Strut between a level arm and the push pole that hangs from its end, on an overhead carriage.

- Datum: the point where the pole's axis crosses the arm's axis.
- Upper end: meets a level plate face 28 below the arm's axis. The strut's axis meets that face 280 inboard of the pole's axis.
- Lower end: meets an upright plate face 28 inboard of the pole's axis, 375 below the arm's axis.
- Both plates are steel, 8 thick, and get welded to the strut all round. The frame is then powder coated.
- Load: a push of 200 N on the pole, 2.0 m below the datum, either sideways or along the carriage's rails. The rails run level and square to the arm.
- Indoors. 40 a year.

The two faces lie 252 apart sideways and 347 in height, so the strut runs at 54° below the level and is 429 long on its axis. Its ends are sawn 36° and 54° off square, to lie flat on a level and an upright plate.

Levers about the datum give the force of a sideways push. The strut's axis passes the datum at 375 × cos 54° + 28 × sin 54° = 243, so 200 × 2,002 / 243 = 1.65 kN runs along the strut. Square tube 40 × 40 × 3 has over 400 mm² and sees about 4 MPa from it.

The welded ends also make the strut bend with the pole, most of all in a push along the rails. That push acts 1,974 below the strut's upper end and 280 outboard of it, which gives moments of 395 and 56 N m. If the strut bore them alone, it would be bent by 395 × sin 54° + 56 × cos 54° = 352 N m and twisted by 395 × cos 54° - 56 × sin 54° = 187 N m. With section moduli of 4,760 and 8,150 mm³ that is 74 and 23 MPa, together about 84 MPa; S235 yields at 235. Stress doesn't set the size; the section gives a broad end to weld to the plates.

S235 tube needs only two slanted saw cuts. Both ends are welded shut, so a 4.2 hole near the middle of the shorter side lets hot air out.

The part in OpenSCAD (millimetres):

```openscad
// Brace, laid along x with the middle of its axis at the origin.
//
// x runs from the upper end to the lower one; z points to the shorter side, which faces the corner of arm and pole.
// POLE_X and BRACE_X count from the carriage's middle and only serve to find the length.

$fn = 96;
eps = 0.01;

TUBE_40 = [40, 40, 3, 5];
VENT_D = 4.2;  // lets the air out of a tube that is welded shut
PLATE_T = 8;
POLE_X = 1325;
OUTRIGGER_TIP = POLE_X - TUBE_40[0] / 2 - PLATE_T;
BRACE_X = 1045;
BRACE_ANGLE = 54;
BRACE_L = (OUTRIGGER_TIP - BRACE_X) / cos(BRACE_ANGLE);

length = BRACE_L;
mitres = [90 - BRACE_ANGLE, -BRACE_ANGLE];

w = TUBE_40[0];
h = TUBE_40[1];
wall = TUBE_40[2];
r = TUBE_40[3];
start = h * tan(mitres[0]);
end = h * tan(mitres[1]);

module rounded_rectangle(w, h, r) {
    offset(r = r)
        square([w - 2 * r, h - 2 * r], center = true);
}

module tube() {
    rotate([90, 0, 90])
        linear_extrude(height = length + 2 * h, center = true)
            difference() {
                rounded_rectangle(w, h, r);
                rounded_rectangle(w - 2 * wall, h - 2 * wall, r - wall);
            }
}

module mitred_block() {
    rotate([90, 0, 0])
        linear_extrude(height = 2 * w, center = true)
            polygon([
                [-length / 2 - start, -h],
                [length / 2 - end, -h],
                [length / 2 + end, h],
                [-length / 2 + start, h]
            ]);
}

difference() {
    intersection() {
        tube();
        mitred_block();
    }
    translate([0, 0, h / 2 - wall - eps])
        cylinder(d = VENT_D, h = wall + 2 * eps);
}
```
